- Turns on the base of a desktop robot arm and carries its shoulder. Datum: the turning axis; heights from the desk.
- Below: a fixed thrust ring, 58/52 mm diameter, top at 32.4 mm. Inside it is a servo horn, top at 36.1 mm: hub 7 mm, two arms 16 mm overall and 1.5 mm thick, holes 5.7 mm either side.
- Shoulder servo: axis horizontal, 89 mm up, 7 mm forward. Case 22.8 x 12.2 mm, 21 mm deep behind the lug faces; lugs 32 mm overall, holes 28 mm apart. It must be replaceable.
- The upper arm's 26 mm hub turns 0.4 mm in front of a vertical plane 3 mm beside the axis. The lug faces lie 5.6 mm behind that plane.
- Behind the plane, the elbow's 27 mm hub swings at 65.5 mm radius, from 10° below level to 10° above level at the back.
- Three servo leads must pass down inside the ring.
- Moment from the arm: 0.16 N m. 150 a year, indoors.

The servo below should turn the arm but not carry its tilting moment. So a 62 mm disc, 3 mm thick, rests on the thrust ring, and the horn only drives it and holds it down. The horn lies in a pocket under a conical boss, with 3 mm of plastic between it and the centre screw's head.

Printing in PLA with the disc on the bed makes the running face smooth, and the horn pocket's stepped roof prints as straight bridges. The upright is 21 mm thick. Its leg leans back 27° and its neck comes forward to the shoulder.

The shoulder servo enters from behind, output first. Its lugs are bolted to nuts in slots, so a change wears out no plastic thread. A 12 x 6 mm duct takes the leads from the upright's back down through the disc. Its furthest corner is 25.5 mm from the axis, just inside the ring's bore, 26 mm in radius.

The part in CadQuery (millimetres):

```python
"""Turret."""

from math import asin, atan2, cos, degrees, radians, sin, sqrt, tan
import cadquery as cq

PLAY = 0.3  # between printed faces that pass each other
PILOT = {1.5: 1.2, 2.2: 1.7, 2.9: 2.3, 3: 2.4}  # for tapping screws
SERVO_L, SERVO_W, SERVO_MID = 22.8, 12.2, 5.3
LUG_SPAN = 32
LUG_PITCH = 28
CASE_TOP = 4
CAP_D = 11.8
SMALL_CAP_D = 5.5
SMALL_CAP_X = 6
LUGS = [
    cq.Location((SERVO_MID, 0, 0), (0, 0, 1), turn) * cq.Location((-LUG_PITCH / 2, 0, 0))
    for turn in (0, 180)
]  # their holes; x points to the case
M2_HOLE, M2_FLATS, M2_NUT_H, LUG_NUT_Z = 2.2, 4, 1.6, 1.6  # the lugs are bolted: so near the case, a tapping screw could split the print
HORN_TOP = 15.3
HORN_H = 4.7
HORN_HUB = 7
HORN_L = 16
HORN_TIP = 4.5
HORN_HOLE_X = 5.7
HORN_HOLES = [(-HORN_HOLE_X, 0), (HORN_HOLE_X, 0)]
HORN_ROOM = 0.15
HORN_COVER = 3  # plastic between a covered horn and its screw's head
BOX_H = 29.6
LID_T = 2.4
DECK = BOX_H + LID_T
BASE_SERVO_Z = 20.8
DISC_D, DISC_T, DISC_Z = 62, 3, DECK + 0.4
BOSS_D, BOSS_TOP_D, BOSS_TOP = 27, 21, 40
FACE_Y, UPRIGHT_T, UPRIGHT_R = 3, 21, 3
SHOULDER_X, SHOULDER_Z, HEAD_R = 7, 89, 14.5
LEG_X0, LEG_X1, LEG_LEAN, KNEE_Z, KNEE_R, THROAT_R = -19, 15, 27, 64, 14, 10
DUCT_X, DUCT_Y, DUCT_W, DUCT_T, DUCT_TOP = -4, 20.5, 12, 6, 52  # the leads pass down inside the thrust ring
SEAT = 5.6  # a servo's lugs lie this far behind the face that its output passes through


def polar(r, angle):
    return cq.Vector(r * cos(radians(angle)), r * sin(radians(angle)))


def servo_outline(length, room=0):
    return (
        cq.Sketch()
        .push([(SERVO_MID, 0)])
        .rect(length + 2 * room, SERVO_W + 2 * room)
        .reset()
        .vertices()
        .fillet((2 if length > SERVO_L else 0.5) + room)
    )


def lug_nut_room():
    # Slots for a lug's M2 screw and nut; they open into the servo's pocket, where its case shuts the nut in
    reach, flats = (LUG_PITCH - SERVO_L) / 2, M2_FLATS + 0.1
    screw = (
        cq.Workplane("XY")
        .circle(M2_HOLE / 2)
        .extrude(CASE_TOP + PLAY)
        .moveTo(reach / 2, 0)
        .rect(reach, M2_HOLE)
        .extrude(CASE_TOP + PLAY)
    )
    nut = (
        cq.Workplane("XY", origin=(0, 0, LUG_NUT_Z))
        .polygon(6, flats / cos(radians(30)))
        .extrude(M2_NUT_H + PLAY)
        .moveTo(reach / 2, 0)
        .rect(reach, flats)
        .extrude(M2_NUT_H + PLAY)
    )
    return screw.union(nut)


def servo_room(behind):
    # Pocket for an MG90S-size servo that goes in output first
    lugs = cq.Workplane("XY").placeSketch(servo_outline(LUG_SPAN, 0.2)).extrude(-behind)
    case = cq.Workplane("XY").placeSketch(servo_outline(SERVO_L, 0.25)).extrude(CASE_TOP + PLAY)
    caps = (
        cq.Workplane("XY")
        .circle(CAP_D / 2 + PLAY)
        .extrude(HORN_TOP - 3)
        .moveTo(SMALL_CAP_X, 0)
        .circle(SMALL_CAP_D / 2 + PLAY)
        .extrude(HORN_TOP - 3)
    )
    room = lugs.union(case).union(caps)
    for lug in LUGS:
        room = room.union(cq.Workplane(obj=lug_nut_room().val().moved(lug)))
    return room


def covered_horn_room():
    # Pocket that takes a horn from below, with the pilot holes of its two screws; z = 0 at the horn's top
    return (
        cq.Workplane("XY")
        .circle(HORN_HUB / 2 + HORN_ROOM)
        .extrude(-HORN_H)
        .moveTo(0, 0)
        .slot2D(HORN_L + 2 * HORN_ROOM, HORN_TIP + 2 * HORN_ROOM)
        .extrude(-HORN_H)
        .moveTo(0, 0)
        .circle(1.4)
        .extrude(HORN_COVER)
        .pushPoints(HORN_HOLES)
        .circle(PILOT[1.5] / 2)
        .extrude(HORN_COVER + 1)
        # Two steps that let the roof print as straight bridges
        .moveTo(0, 0)
        .rect(2.8, HORN_HUB)
        .extrude(0.3)
        .moveTo(0, 0)
        .rect(2.8, 2.8)
        .extrude(0.6)
    )


SHOULDER_PLACE = cq.Location((SHOULDER_X, FACE_Y, SHOULDER_Z), (1, 0, 0), 90)  # on the turret; z points out of the upright's face
SHOULDER_SERVO = cq.Location((0, 0, -SEAT), (0, 0, 1), 225)


def upright_outline():
    """A leg that leans back, a neck that leans forward, and the round head."""
    head, along, across = cq.Vector(SHOULDER_X, SHOULDER_Z), polar(1, 90 + LEG_LEAN), polar(1, LEG_LEAN)
    rear, front = cq.Vector(LEG_X0, DISC_Z + DISC_T), cq.Vector(LEG_X1, DISC_Z + DISC_T)
    knee = rear + along * ((KNEE_Z - rear.y) / along.y)
    neck = head - knee
    nape = head + polar(HEAD_R, 90 + degrees(atan2(neck.y, neck.x) + asin(HEAD_R / neck.Length)))
    rise = (head - front).dot(along) - sqrt((HEAD_R + THROAT_R) ** 2 - ((head - front).dot(across) - THROAT_R) ** 2)
    throat = front + along * rise
    chin = head + (throat + across * THROAT_R - head).normalized() * HEAD_R
    # The knee's arc starts and ends this far from its corner
    up_neck = (nape - knee).normalized()
    trim = KNEE_R * tan(along.getAngle(up_neck) / 2)
    knee_start, knee_end = knee - along * trim, knee + up_neck * trim
    rear_foot, front_foot = rear - along * 9, front - along * 9
    return (
        cq.Workplane("XZ", origin=(0, FACE_Y, 0))
        .moveTo(rear_foot.x, rear_foot.y)
        .lineTo(knee_start.x, knee_start.y)
        .tangentArcPoint(knee_end, relative=False)
        .lineTo(nape.x, nape.y)
        .threePointArc(head + cq.Vector(HEAD_R, 0), chin)
        .tangentArcPoint(throat, relative=False)
        .lineTo(front_foot.x, front_foot.y)
        .close()
    )


upright = (
    upright_outline()
    .extrude(-UPRIGHT_T)
    .faces("|Y")
    .edges("not <Z")
    .fillet(UPRIGHT_R)
    .intersect(cq.Workplane("XY", origin=(0, 0, DISC_Z + 1)).rect(200, 200).extrude(200))
)

# Curved guard across the throat; the top of its opening is pointed
guard = (
    cq.Workplane("XZ", origin=(0, FACE_Y + 1.5, 0))
    .moveTo(13.5, 78)
    .threePointArc((7.5, 61), (6, 45))
    .lineTo(4.5, 45)
    .threePointArc((6, 61), (8.6, 70))
    .lineTo(2, 78)
    .close()
    .extrude(3 - UPRIGHT_T)
)

# Disc and conical boss
disc = (
    cq.Workplane("XZ")
    .polyline([
        (0, DISC_Z), (DISC_D / 2, DISC_Z), (DISC_D / 2, DISC_Z + DISC_T - 0.5), (DISC_D / 2 - 0.5, DISC_Z + DISC_T),
        (BOSS_D / 2, DISC_Z + DISC_T), (BOSS_TOP_D / 2, BOSS_TOP), (0, BOSS_TOP),
    ])
    .close()
    .revolve(360, (0, 0, 0), (0, 1, 0))
)
horn_z = BASE_SERVO_Z + HORN_TOP
screw_head_room = cq.Workplane("XY", origin=(0, 0, horn_z + HORN_COVER)).circle(3.6).extrude(4)

# Duct of the leads, from the upright's back down through the disc
duct = (
    cq.Workplane("YZ", origin=(DUCT_X, DUCT_Y - DUCT_T / 2, 0))
    .polyline([
        (0, DISC_Z), (DUCT_T, DISC_Z), (DUCT_T, DISC_Z + DISC_T), (DUCT_T + 1, DISC_Z + DISC_T + 1),
        (DUCT_T + 1, DUCT_TOP), (0, DUCT_TOP - DUCT_T - 2),
    ])
    .close()
    .extrude(DUCT_W / 2, both=True)
)
shoulder_room = cq.Workplane(obj=servo_room(UPRIGHT_T).val().moved(SHOULDER_PLACE * SHOULDER_SERVO))

result = (
    upright
    .union(guard)
    .union(disc)
    .cut(covered_horn_room().translate((0, 0, horn_z)))
    .cut(screw_head_room)
    .cut(duct)
    .cut(shoulder_room)
)
```
